This sheet frames the opening of an incubator chamber and closes the front of the water space round it. From the opening's middle, a chamber 541 x 681 mm inside, with 1.2 mm walls, and an outer tank 593.8 mm wide, from z = -366.9 to 383.9, butt against its back; 470 mm shelves must pass after a gasket has taken 1.5 mm a side, and the gasket's 2.4 mm groove grips 9 mm of the edge together with 1.2 mm of facing. Closed M5 inserts with 7 mm shanks hold a glass door of about 6 kg at x = -262 and -222, z = ±351.8, and its keeper, tugged with up to 50 N, at x = 283, z = ±16, and the door must be reversible; heater leads cross the top edge at x = ±277 and 200 and a door switch's flat tail at x = 180, the base's lip ends at z = -384, the water's head reaches 7.3 kPa, and 3,000 are needed a year.

Water touches the back and damp air the front, so I use 304, 1.5 mm thick, laser-cut flat, TIG-welded to both boxes and passivated.

The opening is 482 x 620 mm. The gasket leaves 479 mm, so shelves pass with 4.5 mm a side. The edge stands 29.5 mm inside the chamber's side walls, which gives the gasket its 9 mm. Panel and facing make 2.7 mm, so the 2.4 mm groove grips them.

Outside, 620 x 775 mm overhangs the tank by at least 8 mm all round except at the notches, for the weld, and ends 1 mm above the base's lip.

Twelve 7.1 mm holes take the inserts: six for the door and six mirrored, so that it can be reversed. All of them open into the water gap, which is why the inserts are closed and welded. Shallow notches in the top edge pass the leads. They are 6 mm deep and leave 2.1 mm above the tank, which still takes a 1.2 mm fillet.

The water bears only on a narrow ring. At the floor, 24 mm wide, the stress is 0.0073 x 24² / (2 x 1.5²) = 0.9 MPa.

The part in OpenSCAD (millimetres):

```openscad
// Front panel.

$fn = 96;

T = 1.2;
SLOT_X = 277;
PANEL_W = 620;
PANEL_T = 1.5;
PANEL_LOW = -383;
PANEL_TOP = 392;
OPENING_W = 482;
OPENING_H = 620;
OPENING_R = 40;
REED = [180, 326];
FOIL_TAIL = 200;
TANK_Y = T + PANEL_T;
GLASS_H = 664;
STRAP_T = 1.5;
END_PLAY = 0.3;
BRACKET_X = -242;
BRACKET_Z = GLASS_H / 2 + STRAP_T + 3 + END_PLAY;
BRACKET_SCREW = 15;
BRACKET_SCREWS = [for (s = [-1, 1], dx = [-20, 20]) [BRACKET_X + dx, s * (BRACKET_Z + BRACKET_SCREW)]];
KEEPER_SCREWS = [[283, -16], [283, 16]];
SPARE_INSERTS = [for (p = concat(BRACKET_SCREWS, KEEPER_SCREWS)) [-p[0], p[1]]];

module oblong(w, h, r) {
    offset(r = r) square([w - 2 * r, h - 2 * r], center = true);
}

// The panel's outline, with x and z as its axes.
module outline() {
    difference() {
        translate([-PANEL_W / 2, PANEL_LOW]) square([PANEL_W, PANEL_TOP - PANEL_LOW]);
        oblong(OPENING_W, OPENING_H, OPENING_R);
        for (p = concat(BRACKET_SCREWS, KEEPER_SCREWS, SPARE_INSERTS))
            translate(p) circle(d = 7.1);
        for (x = [-SLOT_X, SLOT_X])
            translate([x, PANEL_TOP]) oblong(16, 12, 3);
        translate([(REED[0] + FOIL_TAIL) / 2, PANEL_TOP]) oblong(40, 12, 3);
    }
}

translate([0, TANK_Y, 0])
    rotate([90, 0, 0])
        linear_extrude(height = PANEL_T)
            outline();
```
